- Needed: 2,400 a year, four for each lifter, to fix an aluminium mast to the front of a sheet-steel housing.
- The mast's back lies flush with the housing's front. Measure from the corner where the mast's side meets that plane.
- Mast side: two M8 threads, 25 mm forward of the corner, 50 mm apart in height.
- Housing: two 9 mm holes, 30 mm out from the corner, at the same two heights. At the mast's foot the lower hole is in a cross beam, flush with the housing.
- The housing ends 41 mm above the middle of the upper pieces' holes, and the mast 41 mm below that of the lower ones.
- A carriage passes 84 mm forward of the corner.
- Worst load: 1,050 N pulling the mast straight away from the housing, on one piece.
- One piece must fit left and right.

The two faces meet at a right angle, so a length of stock angle does the job with one saw cut and four holes. It is S235, 50 × 40 × 5 mm, 80 mm long, which stays 1 mm short of either end. The 50 mm leg lies on the housing, the 40 mm leg along the mast.

The pull bends the housing leg between its bolts and the heel. The lever is 30 − 5 = 25 mm, so 1,050 N gives 26 Nm. Over 80 × 5 mm that is 79 MPa. A 3 mm leg, with a lever of 27 mm, would reach 236 MPa, the yield point.

All holes are 9 mm for M8, which gives the assembler some play between mast and housing. They lie evenly about the middle, so the piece turned end for end fits the other side. It is powder coated all over, since it has no threads to mask.

CAD program (CadQuery, mm):

```python
"""Mast angle."""

import cadquery as cq

MAST_W = 160
SCREW_Y = -25
ANGLE = (50, 40, 5)
ANGLE_LENGTH = 80
ANGLE_PITCH = 50
ANGLE_BOLT_X = 110


def angle_bar(section, length):
    w, h, wall = section
    return (
        cq.Workplane("XY")
        .polyline([(0, 0), (w, 0), (w, wall), (wall, wall), (wall, h), (0, h)])
        .close()
        .extrude(length / 2, both=True)
    )


bolt_holes = (
    cq.Workplane("XZ")
    .pushPoints([(ANGLE_BOLT_X - MAST_W / 2, z) for z in (-ANGLE_PITCH / 2, ANGLE_PITCH / 2)])
    .circle(9 / 2)
    .extrude(-ANGLE[2])
)
screw_holes = (
    cq.Workplane("YZ")
    .pushPoints([(-SCREW_Y, z) for z in (-ANGLE_PITCH / 2, ANGLE_PITCH / 2)])
    .circle(9 / 2)
    .extrude(ANGLE[2])
)

angle = angle_bar(ANGLE, ANGLE_LENGTH).cut(bolt_holes).cut(screw_holes)

result = angle
```
